An ultrasonic ranger stands upright in a robot's nose. Its two cans rest in open-topped seats, so it can still lift out. This part must keep it down. Datum: top of the body's floor, on the centre line, in the plane of the ranger's front face; mm.

- Ranger board: 45 wide, 1.6 thick, from 19.45 to 39.95 above the floor. Its top corners are free; four plugs sit in the middle of its top edge.
- Pulling all four plugs at once lifts it with 20 N.
- The body guides both edges in a slot 50.4 wide and 2 thick, up to 31.5 above the floor.
- The floor is 2 thick, with a 2.6 hole 2.8 behind the datum, reached from below, for a 2.2 x 6.5 tapping screw.
- Bare sensor leads run down behind, from x = ±3.9 and 4.9 behind the datum, into floor openings that begin at x = ±3.
- Yearly need: 400, for indoor use.

The pull has to travel from the board's top corners to a screw in the floor. A flat frame does this in the board's own plane, 1.6 mm thick, so both share one guide slot. It is 49.8 mm wide, with 2.2 mm legs beside the board.

Each leg ends in a hook that covers 1.5 mm of the board's top edge, with 0.3 mm of play. The middle stays open for the plugs. At 10 N per hook, acting about 2 mm from the leg's centre, the leg bends at 10 × 2.05 / 1.29 = 16 MPa, with 3 MPa of direct pull on top, which PLA carries.

A bar 16 mm high joins the legs below the board, with 3 mm fillets at their roots. At its foot a block 5.6 mm wide, narrow enough to stand between the floor openings and the sensor leads, takes one tapping screw from below.

Printed flat, the frame has its layers running along legs and hooks, so the pull does not part them.

The model, in build123d:

```python
"""Ranger stirrup, lying on its front as printed: from the datum, y points up and z to the robot's rear.

FLOOR (top of the body's floor) and RANGER_Z (middle of the ranger's board) are heights above the ground.
"""

from build123d import *

UP = (Align.CENTER, Align.CENTER, Align.MIN)
PCB = 1.6
PILOT = 1.7
PILOT_DEEP = 5.6
BOSS = 5.6
FLOOR = 17
PLAY = 0.2
SLIDE = 0.3
LEAD_IN = 0.5
RANGER_L, RANGER_W, RANGER_Z = 45, 20.5, 46.7
STIRRUP_LEG, STIRRUP_HOOK, STIRRUP_BAR = 2.2, 1.5, 16
STIRRUP_W = RANGER_L + 2 * (PLAY + STIRRUP_LEG)

high = RANGER_Z + RANGER_W / 2 + SLIDE - FLOOR
with BuildPart() as stirrup:
    with BuildSketch() as frame:
        Rectangle(STIRRUP_W, high + STIRRUP_LEG, align=(Align.CENTER, Align.MIN))
        with Locations((0, STIRRUP_BAR)):
            Rectangle(STIRRUP_W - 2 * STIRRUP_LEG, high - STIRRUP_BAR, align=(Align.CENTER, Align.MIN), mode=Mode.SUBTRACT)
            Rectangle(RANGER_L - 2 * STIRRUP_HOOK, high, align=(Align.CENTER, Align.MIN), mode=Mode.SUBTRACT)
        fillet(frame.vertices().group_by(Axis.Y)[1], 3)
        chamfer([v for v in frame.vertices() if abs(abs(v.X) - STIRRUP_W / 2) < 0.01], LEAD_IN)
    extrude(amount=PCB)
    Box(BOSS, PILOT_DEEP + 2, BOSS, align=(Align.CENTER, Align.MIN, Align.MIN))
    with Locations(Location((0, 0, BOSS / 2), (-90, 0, 0))):
        Cylinder(PILOT / 2, PILOT_DEEP, align=UP, mode=Mode.SUBTRACT)

result = stirrup.part
```
